A locking gas spring props the knee of a wearable frame. It unlocks when a thin pin in its hollow rod is pressed. This piece joins the rod to its lower pivot and holds the solenoid that presses the pin.

- Pivot (datum): a 6 mm pin in a clevis slot 12.4 mm wide. The leg tube's surface is 20 mm from the pin's axis, beside the head.
- Rod: M8 x 1, on a line through the pivot. Its release pin is 3 mm thick and stands 3.2 mm out.
- Solenoid: 30 long, 20 high, 26 wide, pushing along the rod's line. It has two M3 threads 16 mm apart in one 30 x 26 face.
- Load: 2 kN of compression while locked.
- The head swings with the spring, up to 2.3° toward the leg tube.
- Make 20 a year.

The load has to pass round the solenoid, so the head is a flat frame, milled from 12 mm of 7075-T6 to suit the clevis slot. The solenoid sits in a window 36.5 x 20.2 mm and stands out on both faces.

Two rails 2.9 mm wide share the 2 kN. Beside a screw hole one has 25 mm² left for its 1 kN, so the stress there is 40 MPa. The width of 26 mm keeps 7 mm from the leg tube while the head lies parallel to it, and 4.7 mm at the rod's end when it has swung 2.3° inward.

The eye has an 8 mm radius and a 6.03 mm bore, free on its pin. At the other end an 11 mm thick wall takes the rod's thread. This wall is stressed most: it bends between the rails, whose middles are 23.1 mm apart, and the thread leaves 4 of its 12 mm. With 2 kN at mid-span the moment is 11.6 N m, which makes 143 MPa on 4 x 11 mm, under a third of the alloy's yield of about 500 MPa. The window begins at that wall, with 4 mm between rod and solenoid for the release pin. Two 3.4 mm holes through one rail, 22 and 38 mm from the eye, take the solenoid's screws.

CAD program (build123d, mm):

```python
"""Release head. Screwed on the gas spring's rod, which comes from -x; it carries the lower eye, and holds the solenoid over the rod's release pin"""

import math
from build123d import *

CLEAR = {2.5: 2.9, 3: 3.4, 4: 4.5, 5: 5.5}
PIN_PLAY = 0.03
GAS_ROD = 8
RELEASE_L = 60
RELEASE_W = 26
RELEASE_WINDOW = (12.5, 49)
SOLENOID = (30, 20, 26)
SOLENOID_AT = 30
SOLENOID_SCREWS = (-8, 8)
SOLENOID_PLAY = 0.1
GAS_EYE_W = 12
GAS_PIN = 6
GAS_LUG_R = 8
DOWN = (Align.CENTER, Align.CENTER, Align.MAX)


def polar(radius, angle):
    return radius * math.cos(math.radians(angle)), radius * math.sin(math.radians(angle))


def bore(d, depth):
    """A flat hole down from each current location."""
    Cylinder(d / 2, depth, align=DOWN, mode=Mode.SUBTRACT)


low, high = RELEASE_WINDOW
with BuildPart() as head:
    with BuildSketch() as outline:
        Polygon((-RELEASE_L, -RELEASE_W / 2), (2 - low, -RELEASE_W / 2), polar(GAS_LUG_R, -65), polar(GAS_LUG_R, 65), (2 - low, RELEASE_W / 2), (-RELEASE_L, RELEASE_W / 2), align=None)
        fillet([v for v in outline.vertices() if v.X < 0], 4)
        Circle(GAS_LUG_R)
        with Locations((-(low + high) / 2, 0)):
            RectangleRounded(high - low, SOLENOID[1] + 2 * SOLENOID_PLAY, 2.2, mode=Mode.SUBTRACT)
    extrude(amount=GAS_EYE_W / 2, both=True)
    Hole(GAS_PIN / 2 + PIN_PLAY / 2)
    with Locations(Plane((-RELEASE_L, 0, 0), z_dir=(-1, 0, 0))):
        bore(GAS_ROD, RELEASE_L - high)
    with Locations(*(Plane((x - SOLENOID_AT, RELEASE_W / 2, 0), z_dir=(0, 1, 0)) for x in SOLENOID_SCREWS)):
        bore(CLEAR[3], RELEASE_W / 2)

result = head.part
```
